This is the forearm of a heavy robot, between elbow and wrist. Datum: elbow axis, x toward the wrist, y across, z up, mm.
- Elbow reducer at y −78: Ø270 pilot 8 deep, thirty M10 on Ø298.
- Elbow motor at y 84: Ø130 pilot 5 deep, M12 at (±76, ±76).
- Wrist at x 750, centred on z −41: Ø242 face, twenty M10 on Ø222 in fives at 9.5° pitch about the diagonals, Ø8 pins at both sides.
- Inside, behind the wrist: a motor 126 square, 242 long. Ø34 shafts run the whole length at z 43 and −125.
- Rear motor plate at x −195: M8 at (y, z) = (±50, −41), (0, 128), (0, −198); Ø8 pins at (40, 128), (−22, −41).
- Two 40 × 26 stop buffers, M10, at radius 196 and y −112, faces 17° below and 37.5° above x.
- Elbow's zeroing cartridge: M12 × 1.5 at (x, z) = (−31.2, −221.8), seated at y −61, pin toward −y.
- Conduit holder on top: two M6 at (x, y) = (326.4, −106.7) and (333.1, −90), pad at z 70.5.
- Leads to the motor behind the wrist, from the +y side: Ø36 grommet hole at (400, 121, −41), M6 for their clamp at (150, 92, −10).
- Peak bending 14,100 Nm. Weight counts against payload. 1,000 a year.

Every kilogram here loads the shoulder, so the arm is aluminium, sand cast round cores because motor and shafts run inside it. Machined faces carry 3 mm of stock.

A tall, narrow slab at the rear holds the elbow reducer and motor on opposite sides. It blends into a round tube toward the wrist. With 11 mm walls, a plain Ø216 tube has a section modulus of about 345,000 mm³, so 14,100 Nm gives some 41 MPa.

At the wrist face the bore narrows to Ø202, which leaves a 20 mm rim for the M10 threads. The 126 mm motor still passes, since its diagonal is 178 mm. The shafts would touch that rim: 84 + 17 = 101 mm, exactly its radius. Two Ø44 reliefs give them 5 mm.

The elbow reducer's threads are 31 mm deep because light alloy needs more engagement than iron. Each buffer sits on its own ribbed boss.

The part in build123d (millimetres):

```python
"""Arm."""

import math
from bisect import bisect
from dataclasses import dataclass, field
from functools import cache
from itertools import accumulate
from build123d import *

ARM_DROP = 41
STOCK = 3  # machining stock on castings
LEAD_IN = 0.8
PITCH = {3: 0.5, 4: 0.7, 5: 0.8, 6: 1, 8: 1.25, 10: 1.5, 12: 1.75, 16: 2, 20: 2.5, 24: 3}
PORT_PITCH = 1.5  # of plugs, cartridges and hydraulic ports
WAYS = {"+X": (1, 0, 0), "-X": (-1, 0, 0), "+Y": (0, 1, 0), "-Y": (0, -1, 0), "+Z": (0, 0, 1), "-Z": (0, 0, -1)}
CUT = Mode.SUBTRACT


def spot(axis, u, v, h):
    """The point at h along an axis; (u, v) are the other two coordinates, in the order x, y, z."""
    return Vector({"X": (h, u, v), "Y": (u, h, v), "Z": (u, v, h)}[axis[-1]])


def polar(radius, angle, centre=(0, 0)):
    return centre[0] + radius * math.cos(math.radians(angle)), centre[1] + radius * math.sin(math.radians(angle))


def circle_of(radius, count, first=0, centre=(0, 0)):
    return [polar(radius, first + 360 * k / count, centre) for k in range(count)]


def groups_of(radius, middles, count, pitch, centre=(0, 0)):
    return [polar(radius, m + (k - (count - 1) / 2) * pitch, centre) for m in middles for k in range(count)]


def corners_of(u, v, centre=(0, 0)):
    return [(centre[0] + a * u, centre[1] + b * v) for a, b in ((1, 1), (-1, 1), (-1, -1), (1, -1))]


def about(centre, points):
    return [(centre[0] + u, centre[1] + v) for u, v in points]


def contour(points):
    """A closed outline as (start, middle of an arc or None, end). A third number rounds that corner; a negative one chamfers it."""
    ends = []
    for before, here, after in zip([points[-1], *points], points, [*points[1:], points[0]]):
        p, size = Vector(here[:2]), here[2] if len(here) > 2 else 0
        a, b = (Vector(before[:2]) - p).normalized(), (Vector(after[:2]) - p).normalized()
        half = math.radians(a.get_angle(b)) / 2
        run = size / math.tan(half) if size > 0 else -size
        ends.append((p + a * run, p + (a + b).normalized() * (size / math.sin(half) - size) if size > 0 else None, p + b * run))
    parts = [part for here, after in zip(ends, [*ends[1:], ends[0]]) for part in (here, (here[2], None, after[0]))]
    return [part for part in parts if (part[0] - part[2]).length > 1e-6]


def sketch(points, place):
    """The face inside an outline; place(u, v) says where its points lie."""
    edges = [Edge.make_line(place(a.X, a.Y), place(b.X, b.Y)) if m is None else Edge.make_three_point_arc(*(place(p.X, p.Y) for p in (a, m, b))) for a, m, b in contour(points)]
    return Face(Wire(edges))


def prism(points, axis, low, high):
    return Solid.extrude(sketch(points, lambda u, v: spot(axis, u, v, low)), spot(axis, 0, 0, high - low))


def spun(profile, axis="Z", centre=(0, 0), first=0, angle=360):
    """A profile of (radius, height) revolved about an axis."""
    face = sketch(profile, lambda r, h: spot(axis, *polar(r, first, centre), h))
    return Solid.revolve(face, angle, Axis(spot(axis, *centre, 0), WAYS["-Y" if axis == "Y" else "+" + axis]))


def rod(axis, d, low, high, centre=(0, 0)):
    return Solid.make_cylinder(d / 2, high - low, Plane(spot(axis, *centre, low), z_dir=WAYS["+" + axis]))


def block(x, y, z, radius=0):
    """A box between limits, its upright edges rounded."""
    return prism([(x[0], y[0], radius), (x[1], y[0], radius), (x[1], y[1], radius), (x[0], y[1], radius)], "Z", *z)


@dataclass
class Holes:
    """Like holes that open toward `way` at `level`. d is the thread's size if tapped; sink is a counterbore (diameter, depth)."""
    way: str
    level: float
    points: list
    d: float
    depth: float
    tap: bool = False
    through: bool = False
    ream: bool = False
    sink: tuple = (0, 0)
    above: float = 0  # how far metal stands over the level beside a counterbore
    fine: float = 0  # the pitch of a fine thread
    frame: Location = field(default_factory=Location)

    @property
    def pitch(self):
        return self.fine or PITCH[self.d]

    def places(self, lift=0):
        """A place in each hole where a screw's head bears, with z pointing out of it."""
        out = Vector(WAYS[self.way])
        return [self.frame * Plane(spot(self.way, u, v, self.level) + out * (lift - self.sink[1]), z_dir=out).location for u, v in self.points]

    def solids(self):
        r, (wide, sunk) = self.d / 2, self.sink
        depth = self.depth - sunk
        mouth = [(0, sunk + self.above), (wide / 2, sunk + self.above), (wide / 2, 0), (r, 0)] if wide else [(0, self.above), (r, self.above)]
        core = (self.d - self.pitch) / 2 if self.tap else r
        deeper = depth + 2 * self.pitch if self.tap else depth + 1.5 * self.ream
        floor = [(0, -depth)] if self.through else [(core, -depth), (core, -deeper), (0, -deeper - 0.6 * core * (not self.ream))]
        one = spun(list(dict.fromkeys([*mouth, (r, -depth), *floor])))
        return [one.moved(at) for at in self.places()]

    def threads(self):
        return [{"male": False, "d": self.d, "pitch": self.pitch, "from": list(at.position), "to": list((at * Pos(0, 0, self.sink[1] - self.depth)).position)} for at in self.places()]


@dataclass
class Seat:
    """A machined round floor at `level` that looks toward `way`. With `deep` it is a bore with a lead-in; inside `free` there is no metal to cut."""
    way: str
    level: float
    d: float
    deep: float = 0
    free: float = 0
    centre: tuple = (0, 0)
    name: str = "face"
    lead: float = LEAD_IN

    def solid(self, stock=0):
        r, up = self.d / 2, 1 if self.way[0] == "+" else -1
        if stock and self.deep:
            shape = [(0, stock), (r - stock, stock), (r - stock, self.deep + 2 * stock), (0, self.deep + 2 * stock)]
        elif self.deep:
            shape = list(dict.fromkeys([(0, 0), (r, 0), (r, self.deep - self.lead), (r + self.lead, self.deep), (0, self.deep)]))
        else:
            shape = [(0, 0), (r, 0), (r, STOCK + 1), (0, STOCK + 1)]
        return spun([(x, self.level + up * h) for x, h in shape], self.way[1], self.centre)


def core_out(seats):
    """Casts the bores, smaller by the machining stock."""
    for seat in seats:
        if seat.deep > STOCK:
            add(seat.solid(STOCK), mode=CUT)


def machine(seats=(), holes=()):
    for seat in seats:
        add(seat.solid(), mode=CUT)
    for group in holes:
        add(group.solids(), mode=CUT)


def tapped(way, level, points, d, depth, **more):
    return Holes(way, level, points, d, depth, tap=True, **more)


def port(way, level, points, d, depth, **more):
    return tapped(way, level, points, d, depth, fine=PORT_PITCH, **more)


def reamed(way, level, points, d, depth, **more):
    return Holes(way, level, points, d, depth, ream=True, **more)


def evenly(rows, count):
    """Rows at even steps, on curves that pass through the given ones and never overshoot them."""
    steps = [math.hypot(b[0] - a[0], max(abs(v - u) for u, v in zip(a[1:], b[1:]))) for a, b in zip(rows, rows[1:])]
    rates = [[(v - u) / h for u, v in zip(a, b)] for a, b, h in zip(rows, rows[1:], steps)]
    slopes = [rates[0], *([2 * p * q / (p + q) if p * q > 0 else 0 for p, q in zip(a, b)] for a, b in zip(rates, rates[1:])), rates[-1]]
    out = []
    for i in range(count):
        s, k = i * sum(steps) / (count - 1), 0
        while k < len(steps) - 1 and s > steps[k]:
            s, k = s - steps[k], k + 1
        t, h = s / steps[k], steps[k]
        out.append([(1 + 2 * t) * (1 - t) ** 2 * a + t * (1 - t) ** 2 * h * p + t * t * (3 - 2 * t) * b + t * t * (t - 1) * h * q for a, b, p, q in zip(rows[k], rows[k + 1], slopes[k], slopes[k + 1])])
    return out


def oval(x, y0, y1, z0, z1, n, share=0.5):
    """A section across X. n: 2 an ellipse, 3 full, 6 nearly square; share: how high its widest line lies."""
    y, half, mid, edges = (y0 + y1) / 2, (y1 - y0) / 2, z0 + share * (z1 - z0), []
    for high in (z1 - mid, z0 - mid):
        turns = [k * math.pi / 400 for k in range(401)]
        fine = [Vector(x, y + half * math.copysign(abs(math.cos(t)) ** (2 / n), math.cos(t)), mid + high * (abs(math.sin(t)) ** (2 / n) if 0 < k < 400 else 0)) for k, t in enumerate(turns)]
        run = [0, *accumulate((b - a).length for a, b in zip(fine, fine[1:]))]
        spots = [(bisect(run, s := run[-1] * k / 14) - 1, s) for k in range(1, 14)]
        points = [fine[0], *(fine[i] + (fine[i + 1] - fine[i]) * ((s - run[i]) / (run[i + 1] - run[i])) for i, s in spots), fine[-1]]
        ways = [Vector(0, 0, math.copysign(run[-1] / 14, way * high)) for way in (1, -1)]
        edges.append(Edge.make_spline(points, ways, parameters=list(range(15)), scale=False))
    return Wire(edges)


def planed(x, y0, y1, z0, z1, n, share=0.5):
    """An oval section in twenty flats, for a core."""
    y, mid, full = (y0 + y1) / 2, z0 + share * (z1 - z0), lambda v: math.copysign(abs(v) ** (2 / n), v)
    return Wire.make_polygon([(x, y + (y1 - y) * full(u), mid + (z1 - mid if v > 0 else mid - z0) * full(v)) for u, v in circle_of(1, 20, 9)])


def lofted(section, rows, count):
    return Solid.make_loft([section(*row) for row in evenly(rows, count)], ruled=section is planed)


def within(rows, wall):
    """The rows of the room inside an oval body."""
    def thick(k, i):
        a, b = rows[max(k - 1, 0)], rows[min(k + 1, len(rows) - 1)]
        return wall * min(math.hypot(1, (b[i] - a[i]) / (b[0] - a[0])), 1.6)
    return [(r[0], r[1] + thick(k, 1), r[2] - thick(k, 2), r[3] + thick(k, 3), r[4] - thick(k, 4), *r[5:]) for k, r in enumerate(rows)]


def softened(solid, radius, keep=lambda edge: True):
    return solid.fillet(radius, [edge for edge in solid.edges() if keep(edge)])


def plug_boss(at):
    return spun([(0, 0), (13, 0, 1.5), (16, -20), (0, -20)]).moved(at)


ZEROING = {"A1": -20, "A2": -120, "A3": 90, "A4": 0, "A5": 0, "A6": 0}
GAUGE_SPAN = 29


def gauge_hole(at, wall):
    return port("+Z", 0, [(0, 0)], 12, wall, through=True, frame=at)


BIG_MOTOR = dict(side=185, length=240, spigot=130, screws=76, screw=12, flange=16, shaft=32, shaft_length=58, shoulder=4)
SPIGOT_DEPTH = 5


def motor_screws(motor, centre=(0, 0)):
    return corners_of(motor["screws"], motor["screws"], centre)


A3_GAUGE_RADIUS, A3_NOTCH_ANGLE, STOP_LUG_FACE = 224, 172, -90
ARM_REAR, ARM_FRONT, ARM_WALL, TUBE_D = -195, 750, 11, 242
A3_FACE, A3_MOTOR_FACE = -78, 84
A4_AXIS, SHAFT_OFFSET = (0, -ARM_DROP), 84
ARM_SLAB = [  # x, y from and to, z from and to, fullness
    (ARM_REAR - STOCK, -75, 78, -214, 150, 6.5), (-100, -75, 78, -208, 157, 6.5), (0, -75, 78, -202, 160, 6.5), (110, -75, 78, -195, 146, 6),
    (220, -75, 78, -187, 104, 4.4), (350, -72, 74, -177, 72, 3.6), (480, -62, 64, -166, 55, 3), (600, -45, 45, -154, 30, 2.4),
]
ARM_TUBE = [
    (168, -60, 30, -44, 40, 2), (182, -86, 50, -72, 72, 2), (215, -106, 66, -96, 92, 2.1), (270, -116, 80, -116, 92, 2.1), (360, -120, 96, -138, 83, 2.1),
    (480, -120, 112, -156, 76, 2.05), (620, -121, 120, -162, 77, 2), (700, -121, 121, -162, 80, 2), (ARM_FRONT + STOCK, -121, 121, -162, 80, 2),
]
A3_CASE_SCREWS = circle_of(149, 30, 6)
WRIST_SCREWS = groups_of(111, (45, 135, 225, 315), 5, 9.5)
WRIST_DOWELS = circle_of(111, 2)
REAR_MOTORS = [(0, -ARM_DROP + side * SHAFT_OFFSET) for side in (1, -1)]
ARM_MOUTH, HUB_RELIEF = (700, 760), 44  # the ends of the cored mouth, and its two reliefs round the connecting shafts' hubs
PLATE_SCREWS = [(-50, -ARM_DROP), (50, -ARM_DROP), (0, 128), (0, -198)]
PLATE_DOWELS = [(40, 128), (-22, -ARM_DROP)]
A3_BUFFERS = [Rot(0, 17, 0) * Pos(196, -112, 0) * Rot(180, 0, 0) * Pos(0, 0, -26), Rot(0, -37.5, 0) * Pos(196, -112, 0) * Pos(0, 0, -26)]
HOLDER_PAD, PAD_SCREWS = Pos(314, -92, 70.5) * Rot(0, 0, 68), [(-9, -17), (9, -17)]
ARM_CABLE_HOLE = Pos(400, TUBE_D / 2, -ARM_DROP) * Rot(-90, 0, 0)
LEAD_CLAMP_BOSS = Pos(150, 92, -10) * Rot(-90, 0, 0)  # for the clamp that holds the slack leads of the motor behind the wrist
A3_GAUGE = Rot(0, -A3_NOTCH_ANGLE - ZEROING["A3"], 0) * Pos(A3_GAUGE_RADIUS, STOP_LUG_FACE + GAUGE_SPAN, 0) * Rot(-90, 0, 0)
ARM_SEATS = [
    Seat("-Y", A3_FACE, 336, free=230, name="seat of the A3 reducer"),
    Seat("-Y", A3_FACE + 8, 270, 8, free=230, name="pilot of the A3 reducer"),
    Seat("+Y", A3_MOTOR_FACE, 266, free=90, name="seat of the A3 motor"),
    Seat("+Y", A3_MOTOR_FACE - SPIGOT_DEPTH, BIG_MOTOR["spigot"], SPIGOT_DEPTH, free=90, name="pilot of the A3 motor"),
    Seat("+X", ARM_FRONT, 250, free=190, centre=A4_AXIS, name="seat of the wrist"),
    Seat("-X", ARM_REAR, 440, centre=(0, -20), name="seat of the motor plate"),
]
ARM_EYES = [Holes("-Y", -66, [(52, -232)], 14, 22, through=True), *[Holes(way, y, [(-170, 163)], 9, 54, through=True) for way, y in (("-Y", -54), ("+Y", 54))]]
ARM_HOLES = [
    tapped("-Y", A3_FACE, A3_CASE_SCREWS, 10, 31),
    tapped("+Y", A3_MOTOR_FACE, motor_screws(BIG_MOTOR), 12, 32),
    tapped("+X", ARM_FRONT, about(A4_AXIS, WRIST_SCREWS), 10, 26),
    reamed("+X", ARM_FRONT, about(A4_AXIS, WRIST_DOWELS), 8, 14),
    tapped("-X", ARM_REAR, PLATE_SCREWS, 8, 18),
    reamed("-X", ARM_REAR, PLATE_DOWELS, 8, 14),
    tapped("+Z", 0, PAD_SCREWS, 6, 14, frame=HOLDER_PAD),
    tapped("+Z", 0, [(0, 0)], 6, 16, frame=LEAD_CLAMP_BOSS),
    gauge_hole(A3_GAUGE, 20),
    *[tapped("+Z", 0, [(0, 0)], 10, 14, frame=at) for at in A3_BUFFERS],
]


@cache
def arm_casting():
    with BuildPart() as room:
        add(lofted(oval, [(ARM_REAR + 24, *within(ARM_SLAB, ARM_WALL)[0][1:]), *within(ARM_SLAB, ARM_WALL)[1:]], 12))
        add(lofted(oval, [(190, -55, 30, -44, 40, 2), *within(ARM_TUBE, ARM_WALL)[2:7], (712, -108, 108, -149, 67, 2)], 14))
        add([rod("Y", 326, -100, -38), block((-98, 98), (52, 100), (-98, 98)), *(rod("Y", 32, 42, 60, p) for p in motor_screws(BIG_MOTOR)), block((-20, 20), (-30, 0), (-24, 10), 8).moved(HOLDER_PAD)], mode=CUT)
    with BuildPart() as arm:
        add(lofted(oval, ARM_SLAB, 14))
        add(lofted(oval, ARM_TUBE, 20))  # blends into the slab and the lugs
        add(spun([(0, A3_FACE - STOCK), (164, A3_FACE - STOCK), (164, -34, 18), (0, -34)], "Y"))
        add(prism([(x, z, 14) for x, z in corners_of(96, 96)], "Y", 50, A3_MOTOR_FACE + STOCK))
        add([block(x, (-54, 54), (90, top), 10) for x, top in (((ARM_REAR - STOCK, -148), 178), ((188, 236), 160))])  # pads for the user's equipment
        add(softened(prism([(28, -190), (30, -274, 16), (150, -186)], "Y", -66, -44), 5))  # lifting eye
        add([softened(block((-21, 21), (-30, 4), (-48, 0), 9), 3).moved(HOLDER_PAD), prism([(-62, -22), (16, -15, 13), (16, 15, 13), (-62, 22)], "Z", -20, 0).moved(A3_GAUGE)])
        add(spun([(0, 0), (28, 0, 2), (32, -40), (0, -40)]).moved(ARM_CABLE_HOLE))
        add(plug_boss(LEAD_CLAMP_BOSS))
        add([spun([(0, 0), (22, 0, 3), (24, -14, 20), (14, -40, 12), (0, -44)]).moved(at) for at in A3_BUFFERS])
        add([block((-17, 17), (-55 * side, 0)[::side], (-34, -3), 8).moved(at) for at, side in zip(A3_BUFFERS, (1, -1))])
        add(room.part, mode=CUT)
        add([rod("X", 202, *ARM_MOUTH, A4_AXIS), rod("Y", 236, -90, -30), rod("Y", 96, 40, 95), rod("Z", 36, -70, 10).moved(ARM_CABLE_HOLE)], mode=CUT)
        add([rod("X", HUB_RELIEF, *ARM_MOUTH, centre) for centre in REAR_MOTORS], mode=CUT)
        add([rod("X", 60, ARM_REAR - 10, ARM_REAR + 30, centre) for centre in REAR_MOTORS], mode=CUT)
        core_out(ARM_SEATS)
    return arm.part


@cache
def make_arm():
    with BuildPart() as arm:
        add(arm_casting())
        machine(ARM_SEATS, ARM_EYES + ARM_HOLES)
    return arm.part


result = make_arm()
```
